- Bed of a fixture that bends 6.5 mm scaly steel wire into rings; 12 a year.
- Datum: centre of the steel base below; x right, y rear, mm. Slides run 20 above the base.
- U slide: 204 wide on x 0, sweeping y −164 to 163.
- Side slides: 60 wide on y −196.7; they tip over the bed's ends at x ±250.
- Rails, 50 wide: M12 screws at (±120; −7, 73, 153), (±70, ±150, ±230; −246.7), (±175, ±230; −146.7). Dowels Ø12 at (±120; 33, 113), (±110, ±190; −246.7), (±202.5; −146.7); Ø6 at (±147.5; −146.7).
- Mandrel: M8 threads at (0; −72), (±21; −140); 12 mm pins at (0; −94), (0; −140). It takes 18.7 kN forward.
- Grease outlets: (−94; 149), (94; 133), (±226; −178.7).
- Cutter unit fills x above 141.3, y above −106.8; only under the drawn-back cutter, from y 111 to 180, is there room for a grease nipple and gun, up to 27 above the base. The wire's free end lies at (−170.7; −50.3).

The bed must carry three slides on one level and hold the mandrel against 18.7 kN. It is C45 plate, flame-cut, stress-relieved, milled, then ground on both faces.

- **Outline:** 500 mm wide in front, so its ends are the edges the side slides tip on. The stem is 280 wide, 1.3 mm short of the cutter unit. The right shoulder stops at y −117, 10 mm clear of it. The left one runs back to y −7 and so lies under the wire's free end. Inside corners are R3, for a milling cutter.
- **Thickness:** 20 mm, as the slide level asks. One mandrel pin alone bears with 18,700 / (12 × 20) = 78 MPa.
- **Holding down:** eight M10 screws sit under the slides, heads sunk 11 mm so the slides pass over. Two 10 mm dowels locate the plate; alone they would see 18,700 / 157 = 119 MPa.
- **Underside:** the mandrel's M8 heads are sunk 9 mm, so the plate lies flat.
- **Grease:** channels drilled from the edges feed 3 mm risers, reachable with the slides in place.

CAD program (CadQuery, mm):

```python
"""Tool plate."""

import math
import cadquery as cq

FOLD_ROOM = 6.7  # between the mandrel and the side slides; less would draw the ring so tight that it sticks
TAP_DRILL = {6: 5, 8: 6.8, 10: 8.5, 12: 10.2}
CLEARANCE = {6: 6.6, 8: 9, 10: 11, 12: 13.5}  # ISO 273 medium
COUNTERBORE = {8: (15, 9), 10: (18, 11), 12: (20, 13)}  # diameter, depth
DOWEL_UNDER = 0.02  # a stock undersize reamer for the hole that keeps the dowel
DOWEL_SLIP = 0.04  # in the upper piece, which so goes on and comes off by hand
DRILL_POINT = 118
MANDREL_Y = -86  # centre of the nose
MANDREL_L = 74  # from that centre to the flat face
MANDREL_SCREW = 8
MANDREL_SCREWS = [(0, 14), (-21, -54), (21, -54)]  # from below
MANDREL_DOWEL = 12
MANDREL_DOWELS = [(0, -8), (0, -54)]  # a round pin takes the thrust, a diamond pin gives the direction
WRAP_TRAVEL = 120  # until notch and nose are concentric
SIDE_W = 60
SIDE_NOSE_X = 51
NIPPLE = 6
NIPPLE_TAPPED = 8
RISER_D = 3
RISER_OVERRUN = 2  # of the channel
U_FEED_X = 94
U_FEED_Y = 133  # the right nipple, which is reached under the cutter
U_RUNGS = (-22, 25, 70, 115)
SIDE_FEED_Y = 18
SIDE_RUNG = 175  # behind the nose
RAIL_W = 50
RAIL_HOLE_EDGE = 20  # from the outer face and from the ends
MAIN_RAIL_L = 200
FRONT_RAIL_L = 200
REAR_RAIL_L = 150
SIDE_LIP = 10
RAIL_SCREW = 12
RAIL_DOWEL = 12
BRIDGE_DOWEL = 6  # slim, to stay clear of the wire's end, which swings in under the rear rail
PLATE_L = 500
PLATE_T = 20
PLATE_FRONT = -287
PLATE_BACK = 173
STEM_W = 280
LEFT_SHOULDER = -7
RIGHT_SHOULDER = -117
PLATE_CORNER_R = 3  # inside corners
PLATE_SCREW = 10
PLATE_DOWEL = 10
U_Y = MANDREL_Y + WRAP_TRAVEL
SIDE_Y = MANDREL_Y - MANDREL_L - FOLD_ROOM - SIDE_W / 2
SIDE_RAIL_SPAN = SIDE_W / 2 - SIDE_LIP + RAIL_W  # from the slide's axis to a rail's outer face
PLATE_CORNERS = [(-PLATE_L / 2, PLATE_FRONT), (PLATE_L / 2, PLATE_FRONT), (PLATE_L / 2, RIGHT_SHOULDER), (STEM_W / 2, RIGHT_SHOULDER),
                 (STEM_W / 2, PLATE_BACK), (-STEM_W / 2, PLATE_BACK), (-STEM_W / 2, LEFT_SHOULDER), (-PLATE_L / 2, LEFT_SHOULDER)]
PLATE_SCREWS = [(side * x, y) for side in (-1, 1) for x, y in ((72, 135), (72, 25), (120, SIDE_Y), (210, SIDE_Y))]  # under the slides
PLATE_DOWELS = [(-150, SIDE_Y), (150, SIDE_Y)]
MAIN_RAILS = [cq.Location((side * STEM_W / 2, PLATE_BACK - MAIN_RAIL_L / 2, 0), (0, 0, side * 90)) for side in (-1, 1)]
FRONT_RAILS = [cq.Location((side * (PLATE_L - FRONT_RAIL_L) / 2, SIDE_Y - SIDE_RAIL_SPAN, 0)) for side in (-1, 1)]
REAR_RAILS = [cq.Location((side * (PLATE_L - REAR_RAIL_L) / 2, SIDE_Y + SIDE_RAIL_SPAN, 0), (0, 0, 180)) for side in (-1, 1)]
PLATE_NIPPLES = [cq.Location((-U_FEED_X, PLATE_BACK, PLATE_T / 2), (-90, 0, 0)), cq.Location((STEM_W / 2, U_FEED_Y, PLATE_T / 2), (0, 90, 0)),
                 *[cq.Location((side * PLATE_L / 2, SIDE_Y + SIDE_FEED_Y, PLATE_T / 2), (0, side * 90, 0)) for side in (-1, 1)]]
RISERS_AT = [PLATE_BACK - U_Y - U_RUNGS[-1], STEM_W / 2 - U_FEED_X, *2 * [PLATE_L / 2 - SIDE_NOSE_X - SIDE_RUNG]]
PLATE_RISERS = [(place * cq.Location((0, 0, -at))).toTuple()[0][:2] for place, at in zip(PLATE_NIPPLES, RISERS_AT)]


def rail_screws(length):
    return [(k * (length / 2 - RAIL_HOLE_EDGE), RAIL_HOLE_EDGE) for k in (-1, 0, 1)]


def rail_dowels(length):
    return [(k * (length / 2 - RAIL_HOLE_EDGE) / 2, RAIL_HOLE_EDGE) for k in (-1, 1)]


def on_rails(pair, points):
    """Points of the right rail of a pair, and their mirror images on the left one."""
    return [(place * cq.Location((side * x, y, 0))).toTuple()[0][:2] for side, place in zip((-1, 1), pair) for x, y in points]


REAR_SCREWS = rail_screws(REAR_RAIL_L)[:-1]
*REAR_DOWELS, BRIDGE_AT = rail_dowels(REAR_RAIL_L)
RAIL_SCREWS = on_rails(MAIN_RAILS, rail_screws(MAIN_RAIL_L)) + on_rails(FRONT_RAILS, rail_screws(FRONT_RAIL_L)) + on_rails(REAR_RAILS, REAR_SCREWS)
RAIL_DOWELS = on_rails(MAIN_RAILS, rail_dowels(MAIN_RAIL_L)) + on_rails(FRONT_RAILS, rail_dowels(FRONT_RAIL_L)) + on_rails(REAR_RAILS, REAR_DOWELS)
BRIDGE_DOWELS = on_rails(REAR_RAILS, [BRIDGE_AT])


def blind_hole(drill, drill_depth, d, depth):
    """A drilled hole with its point, along -z, tapped or reamed to d for the given depth."""
    point = drill / 2 / math.tan(math.radians(DRILL_POINT / 2))
    return (
        cq.Workplane("XZ")
        .polyline([(0, 0), (d / 2, 0), (d / 2, -depth), (drill / 2, -depth), (drill / 2, -drill_depth), (0, -drill_depth - point)])
        .close()
        .revolve(360, (0, 0), (0, 1))
    )


def grease_channel(riser_at):
    return blind_hole(TAP_DRILL[NIPPLE], riser_at + RISER_OVERRUN, NIPPLE, NIPPLE_TAPPED)


def counterbore(d):
    """Sizes of the hole for a sunk socket screw."""
    return CLEARANCE[d], COUNTERBORE[d][0], COUNTERBORE[d][1]


plate = (
    cq.Workplane("XY")
    .polyline(PLATE_CORNERS)
    .close()
    .extrude(PLATE_T)
    .edges("|Z exc (<X or >X or >Y)")
    .fillet(PLATE_CORNER_R)
)

# from above
plate = (
    plate.copyWorkplane(cq.Workplane("XY", origin=(0, 0, PLATE_T)))
    .pushPoints(RAIL_SCREWS)
    .hole(RAIL_SCREW)
    .pushPoints(RAIL_DOWELS)
    .hole(RAIL_DOWEL - DOWEL_UNDER)
    .pushPoints(BRIDGE_DOWELS)
    .hole(BRIDGE_DOWEL - DOWEL_UNDER)
    .pushPoints(PLATE_SCREWS)
    .cboreHole(*counterbore(PLATE_SCREW))
    .pushPoints(PLATE_DOWELS)
    .hole(PLATE_DOWEL + DOWEL_SLIP)
    .pushPoints([(x, MANDREL_Y + y) for x, y in MANDREL_DOWELS])
    .hole(MANDREL_DOWEL - DOWEL_UNDER)
)

# from below, where the workplane's y runs backwards
underside = cq.Plane(origin=(0, MANDREL_Y, 0), xDir=(1, 0, 0), normal=(0, 0, -1))
plate = (
    plate.copyWorkplane(cq.Workplane(underside))
    .pushPoints([(x, -y) for x, y in MANDREL_SCREWS])
    .cboreHole(*counterbore(MANDREL_SCREW))
)

# grease channels and their risers
for place, riser_at in zip(PLATE_NIPPLES, RISERS_AT):
    plate = plate.cut(cq.Workplane(obj=grease_channel(riser_at).val().moved(place)))
risers = cq.Workplane("XY", origin=(0, 0, PLATE_T / 2)).pushPoints(PLATE_RISERS).circle(RISER_D / 2).extrude(PLATE_T)
plate = plate.cut(risers)

result = plate
```
